In a C19 outlet this piece joins one 6 x 2 mm plug blade to a push-on terminal for 6.3 x 0.8 mm tabs, and carries 16 A; at 18 in a unit, 72,000 are needed a year. It stands on a plastic seat, with the blade coming down the axis; two ribs 3.9 mm wide and 6 high rise from the seat to guide it, and fixed stops hold it down 6.5 mm above. The tab leaves through a slot 2.4 mm off the axis in 4 mm of plastic, and the terminal grips 8 mm of it. The chamber round it is 7.8 x 11.8 mm, with its middle 0.5 mm off the axis toward the tab, the outlet's face lies 27 mm above the seat with no live metal allowed in the last 5 mm, and the blade should pull out with 5 to 20 N.

One strip can be spring, conductor and tab at once, so there is no joint inside. It has to be 0.8 mm thick for the terminal. I take spring-hard C260 brass, tin plated, from a progressive die.

Two leaves rise from a U that fits over the guide ribs. They close to about 1.3 mm, so a 2 mm blade spreads each by 0.33. With a rigid root that would press with 17 N; the U gives as well, so I expect about 8 N, and 2 x 8 x 0.4 = 6.4 N to pull out. That is near the lower limit and needs a test. The roots are rounded, since the stress peaks there, and the tips flare to 3.8 mm and end 5.7 mm behind the face.

The terminal's latch gets a dimple 0.2 mm deep instead of a hole. That leaves 4.7 mm² for 16 A, where a 1.7 mm hole would leave 3.7.

CAD program (CadQuery, mm):

```python
"""Contact. z = 0 bears on the plastic seat; the blade comes down the z axis and spreads the leaves."""

from math import cos, radians, sin, tan
import cadquery as cq

TAB_W = 6.3
TAB_T = 0.8
TAB_L = 12.5
TAB_CHAMFER = 1
DETENT_D = 1.7
DIMPLE_AT, DIMPLE_DEPTH = 4, 0.2  # a coined detent leaves the contact's tab its section for 16 A; square and in one face
CONTACT_R, CONTACT_U, SHOULDER, LEAF_FILLET = 1.6, 6.5, 2, 1
TAB_X = 2.4  # middle of each side of the U, from the blade
LEAF_ROOT, LEAF_L, LEAF_ANGLE, FLARE_L, FLARE_ANGLE = 8.5, 10, 8, 3, 25


def folded(plane, points, t, r):
    """Section of a bent sheet, from the corners of its middle line."""
    points = [cq.Vector(*p) for p in points]
    runs = [(b - a).normalized() for a, b in zip(points, points[1:])]
    setbacks = [0, *((r + t / 2) * tan(a.getAngle(b) / 2) for a, b in zip(runs, runs[1:])), 0]
    left, right = [], []
    for i, run in enumerate(runs):
        across = cq.Vector(-run.y, run.x) * (t / 2)
        for p in (points[i] + run * setbacks[i], points[i + 1] - run * setbacks[i + 1]):
            left.append(p + across)
            right.append(p - across)

    section = cq.Workplane(plane).moveTo(right[0].x, right[0].y)
    for side in (left, right[::-1]):
        for i, p in enumerate(side):
            if i > 0 and i % 2 == 0:  # bend
                section = section.tangentArcPoint((p.x, p.y), relative=False)
            else:
                section = section.lineTo(p.x, p.y)
    return section.close()


throat = (TAB_X - LEAF_L * sin(radians(LEAF_ANGLE)), LEAF_ROOT + LEAF_L * cos(radians(LEAF_ANGLE)))
tip = (throat[0] + FLARE_L * sin(radians(FLARE_ANGLE)), throat[1] + FLARE_L * cos(radians(FLARE_ANGLE)))
spine = -TAB_W / 2 - CONTACT_R - TAB_T / 2

leaf = folded("XZ", [(TAB_X, 0), (TAB_X, LEAF_ROOT), throat, tip], TAB_T, CONTACT_R).extrude(TAB_W / 2, both=True)

# the leaves' roots are rounded into the U, where their stress is highest
relief = (
    cq.Workplane("XY", origin=(0, -TAB_W, CONTACT_U + LEAF_L / 2))
    .box(2 * TAB_W, TAB_W, LEAF_L)
    .edges("|X")
    .fillet(LEAF_FILLET)
)
u = (
    folded("XY", [(-TAB_X, 0), (-TAB_X, spine), (TAB_X, spine), (TAB_X, 0)], TAB_T, CONTACT_R)
    .extrude(CONTACT_U + LEAF_FILLET)
    .cut(relief)
)

shoulder = cq.Workplane("XY", origin=(TAB_X, TAB_W / 2, 0)).box(
    TAB_T, SHOULDER, CONTACT_U, centered=(True, False, False)
)
tab = (
    cq.Workplane("XY", origin=(TAB_X, 0, -TAB_L / 2))
    .box(TAB_T, TAB_W, TAB_L)
    .edges("|X")
    .edges("<Z")
    .chamfer(TAB_CHAMFER)
)
dimple = cq.Workplane("XY", origin=(TAB_X - TAB_T / 2, 0, DIMPLE_AT - TAB_L)).box(
    DIMPLE_DEPTH, DETENT_D, DETENT_D, centered=(False, True, True)
)

contact = u.union(leaf).union(leaf.mirror("YZ")).union(shoulder).union(tab).cut(dimple)

result = contact
```
